A mower bar hangs on a cross rail that can swing back about an upright pin when the bar hits a post. We need the fork that joins rail and pin.

Datum is the centre of the hinge boss, which is 50 mm across and 135 long, with a 25 mm pin. The rail is two 60 mm square tubes, stacked. Their ends stand 55 mm to the right of the pin's axis, level with the boss's middle. A fixed beam lies 60 mm behind the axis. Two 12 mm plates hold the boss to it, 50 to 62 mm above and below the datum. They are rounded 37 mm about the axis, and their right edge runs out to 40 mm at the beam.

At 31 degrees of swing the fork must land on a stop. This is a flat edge, 40 mm from the axis, that faces the fork from 50 to 110 mm out, 66 to 81 mm below the datum. Two 15 mm lugs with feet 58 mm long are welded on top, over the pin, within 40 mm before and behind it. Their own pin, 83 mm above the fork, takes the thrust of the side-shift linkage, up to 12.6 kN along the rail. A 10 mm side plate, 42 to 52 mm before the axis, will close the fork's front and carry this thrust to the rail.

The rail brings 2.3 kN of weight and a tilting moment of 0.6 kN m; take three times that for jolts. Outdoors, 20 a year.

The fork must grip the boss above and below, close the rail's end and land on the stop. One folded plate does all three: S355MC, 12 mm thick, laser-cut and bent into a C. This grade bends to an inner radius of 12 mm; plain S355 this thick wants 25. The two 25 mm holes are reamed after bending, so they line up.

It is 160 mm high outside and 136 inside, 0.5 mm clear of the boss at each end. The bends have a 12 mm inner radius and begin 31 mm from the axis, so the boss, 25 mm in radius, still lies on flat plate.

The plates that hold the boss set this radius. With the fork resting on the boss, a 16 mm bend would clear the upper one by less than 0.1 mm at the fork's rear edge, and a slightly rounder bend would keep the rail from closing. At 12 mm the gap is 1.7 mm, and a bend that comes out 2 mm rounder still leaves 0.9 mm. As 12 mm is the least this steel takes, the cut edges are ground smooth across the bends before folding, so that no crack starts there. The side plate is a piece of its own and isn't in the model below. Its designer is asked to round its corners at the bends to 13 mm, to follow them.

The lower leg runs on 110 mm past the pin as a tail. Its straight rear edge is 40 mm behind the axis and meets the stop flat. The same edge leaves 20 mm to the beam and just covers the lugs.

The upper leg carries the weight. Three times 2.3 kN at 43 mm from the web gives 297 N m on a section of 92 x 12, or 134 MPa.

The tilting moment, tripled, is 1.8 kN m, or 12.2 kN on each leg, 148 mm apart. At worst it runs along the legs, 14 mm outside the rail's edge. That adds 77 MPa of bending and 11 MPa of plain load: 222 MPa in all, under the 355 MPa at which this steel yields.

The lugs' thrust is too much for the upper leg alone: 12.6 kN at 89 mm from the middle of its thickness gives 1,121 N m, or 508 MPa. So the side plate must be welded in before the rail's load is shifted under power. The middle of its section of 10 x 136 lies 163 mm below the lugs' pin, so there the thrust gives 2,054 N m, or 67 MPa. With 9 MPa of plain load that makes 76 MPa. The rear lug stands 67 mm behind that plate and reaches it only through the leg, so look there for a lasting bend after the first push at full pressure.

CAD program (CadQuery, mm):

```python
"""Hinge fork."""

import cadquery as cq

RAIL_HALF = 535
RAIL_Y = -175
RAIL_FRONT = -227
HINGE_X = -590
HINGE_Z = (392, 552)
HINGE_T = 12
HINGE_R = 12  # the least for S355MC; at 16 the upper bend all but touches the plate that holds the boss
HINGE_TAIL = (110, 40)

web, high = -RAIL_HALF - HINGE_X, HINGE_Z[1] - HINGE_Z[0]
outer = HINGE_R + HINGE_T
bend = web - outer  # where the flat plates end and the bends begin

fork = (  # from the hinge's axis, at its underside
    cq.Workplane("XZ", origin=(0, HINGE_TAIL[1], 0))
    .moveTo(-HINGE_TAIL[0], 0)
    .lineTo(bend, 0)
    .tangentArcPoint((web, outer), relative=False)
    .lineTo(web, high - outer)
    .tangentArcPoint((bend, high), relative=False)
    .lineTo(-35, high)
    .lineTo(-35, high - HINGE_T)
    .lineTo(bend, high - HINGE_T)
    .tangentArcPoint((web - HINGE_T, high - outer), relative=False)
    .lineTo(web - HINGE_T, outer)
    .tangentArcPoint((bend, HINGE_T), relative=False)
    .lineTo(-HINGE_TAIL[0], HINGE_T)
    .close()
    .extrude(HINGE_TAIL[1] + RAIL_Y - RAIL_FRONT)
    .edges("|Z and <X and <Y")
    .fillet(15)
    .faces(">Z")
    .workplane(origin=(0, 0, high))
    .hole(25)
)

result = fork
```
